- In a hand-wound cable reel, it lets the knob turn clockwise and blocks the way back. Each socket has six reels: 240 a year.
- Datum: the reel's axis, seen from the knob.
- Toothed ring round it: 18 teeth, tips at radius 14 mm, roots at 15.2.
- Height free between spool and cover: 2.3 mm. From radius 13.5 the toothed ring's floor lies 0.1 mm above the spool, which leaves 2.2. The cover's ledge begins at radius 12.4.
- The housing's post, 8.9 mm across, comes up through the spool and ends 0.15 mm above it. The part rests and turns on its end.
- Three tapered dogs of the knob, at most 4.5 mm across, pass through at radius 9.7, 120° apart. They slide out by 2.4 mm.
- Stem of the knob: 4.85 mm, through the middle.
- A hairpin of 1 mm wire lies on the spool's side. It loops round one dog, and its legs straddle the stem, spreading to about 7.2 mm overall.
- Load: 0.8 N m held all day; clicks all its life, without grease.
- Sweat can get in.

Springy pawls and a plain bearing in one dry part suggest acetal. At 240 a year I mill it from 2 mm sheet, underside up, which leaves 0.15 mm to the spool and to the cover, and 0.05 mm between the pawls' tips and the ring's floor.

Three pawls, one per dog, all bite at once, since 18 teeth divide by three. Each carries 0.8 / (3 × 0.014) = 19 N at the teeth, or 23 N along its slanted arm; on a tip of 1.3 by 2 mm that is 9 MPa. Acetal creeps, so I want it this low.

To click, a tip must give way by 0.8 mm. The arms are about 13 mm long and taper from 1.9 to 1.3 mm, so they strain by roughly 1.6 %. Whether they stand that for life is to be tested.

Between the pawls, lobes reach out to radius 13.7. They carry the 4.6 mm holes for the dogs and lie under the cover's ledge. A groove 1.1 mm deep in the underside holds the hairpin and widens where its legs spread.

CAD program (FreeCAD, mm):

```python
"""Pawl disc, centred on the reel's axis. z points to the knob, and is 0 at the cover's outer face, 2.65 mm above the disc."""

import math
import FreeCAD as App
import Part
from FreeCAD import Vector

TOOTH_TIP = 14
POST_BORES = (5, 7)
DETENT_D = 4.2
HAIRPIN_WIRE = 1
HAIRPIN_OVER = 3
HAIRPIN_ROOM = (7.8, 1.1)
DOGS = 3
DOG_R = 9.7
DOG_ANGLE = -83
DOG_HOLES = (4.6, 4)
PAWL_Z, PAWL_T, PAWL_HUB, PAWL_TIP, PAWL_W, PAWL_L, PAWL_ANGLE = -4.65, 2, 8.6, (14.15, 0.1), (1.3, 1.9), 14, 35
LOBE_HALVES = (31, 24)  # degrees, at the hub and at the rim
ORIGIN, UP = Vector(0, 0, 0), Vector(0, 0, 1)


def sin(degrees):
    return math.sin(math.radians(degrees))


def cos(degrees):
    return math.cos(math.radians(degrees))


def polar(radius, degrees):
    return Vector(radius * cos(degrees), radius * sin(degrees), 0)


def outline(corners):
    """A polygon through (x, y, radius)."""
    points = [Vector(x, y, 0) for x, y, radius in corners]
    arcs = []
    for i, (x, y, radius) in enumerate(corners):
        corner = points[i]
        back = (points[i - 1] - corner).normalize()
        ahead = (points[(i + 1) % len(points)] - corner).normalize()
        half = back.getAngle(ahead) / 2
        reach = radius / math.tan(half)
        middle = (back + ahead).normalize() * (radius / math.sin(half) - radius)
        arcs.append((corner + back * reach, corner + middle, corner + ahead * reach))
    edges = []
    for i, arc in enumerate(arcs):
        edges.append(Part.Arc(*arc).toShape())
        edges.append(Part.LineSegment(arc[2], arcs[(i + 1) % len(arcs)][0]).toShape())
    return Part.Face(Part.Wire(edges))


def slab(face, low, high):
    """Extrudes a face that lies in XY from one height to another."""
    return face.translated(Vector(0, 0, low)).extrude(Vector(0, 0, high - low))


DOG_PLACES = [polar(DOG_R, DOG_ANGLE + k * 360 / DOGS) for k in range(DOGS)]
PAWL_TOP = PAWL_Z + PAWL_T
HAIRPIN_R = (DETENT_D + HAIRPIN_WIRE) / 2


def hairpin_room():
    """It widens toward the legs' ends, which the stem spreads."""
    near, bend, ends = -HAIRPIN_OVER - 1, HAIRPIN_R + HAIRPIN_WIRE / 2 + 0.1, HAIRPIN_ROOM[0] / 2
    room = outline([(near, -ends, 1.1), (DOG_R + bend, -bend, bend - 0.1), (DOG_R + bend, bend, bend - 0.1),
                    (near, ends, 1.1)])
    return slab(room.rotated(ORIGIN, UP, DOG_ANGLE), PAWL_Z, PAWL_Z + HAIRPIN_ROOM[1])


def pawl_disc():
    """Three springy pawls that trail when the dial is turned clockwise, and bite when the cable pulls back.

    They taper toward their tips, and together bear 6.8 N m end-on, or half of that after a day's creep."""
    (root, rim), (tip, base) = LOBE_HALVES, PAWL_W
    bottom = Vector(0, 0, PAWL_Z)

    corners = [polar(PAWL_HUB - 1, DOG_ANGLE + root), polar(TOOTH_TIP, DOG_ANGLE + rim), polar(2 * TOOTH_TIP, DOG_ANGLE),
               polar(TOOTH_TIP, DOG_ANGLE - rim), polar(PAWL_HUB - 1, DOG_ANGLE - root)]
    lobe = slab(Part.Face(Part.makePolygon(corners + corners[:1])), PAWL_Z, PAWL_TOP)
    lobe = lobe.common(Part.makeCylinder(TOOTH_TIP - 0.3, PAWL_T, bottom))

    start, end = Vector(0, tip / 2, 0), Vector(0, -tip / 2, 0)
    sides = Part.makePolygon([end, Vector(PAWL_L, -base / 2, 0), Vector(PAWL_L, base / 2, 0), start])
    nose = Part.Arc(start, Vector(-tip / 2, 0, 0), end).toShape()
    place = App.Placement(Vector(*PAWL_TIP, 0), App.Rotation(UP, -90 - PAWL_ANGLE))
    pawl = slab(Part.Face(Part.Wire([nose] + sides.Edges)).transformed(place.toMatrix()), PAWL_Z, PAWL_TOP)

    # The hub's seam is turned into a lobe
    hub = Part.makeCylinder(PAWL_HUB, PAWL_T, bottom).rotated(ORIGIN, UP, DOG_ANGLE)
    arms = [shape.rotated(ORIGIN, UP, k * 360 / DOGS) for shape in (lobe, pawl) for k in range(DOGS)]
    disc = hub.multiFuse(arms).removeSplitter()

    holes = [Part.makeCylinder(POST_BORES[0] / 2, PAWL_T + 2, bottom - UP)]
    holes += [Part.makeCylinder(DOG_HOLES[0] / 2, PAWL_T + 2, spot + bottom - UP) for spot in DOG_PLACES]
    return disc.cut(holes)


result = pawl_disc().cut(hairpin_room()).removeSplitter()
Part.show(result)
```
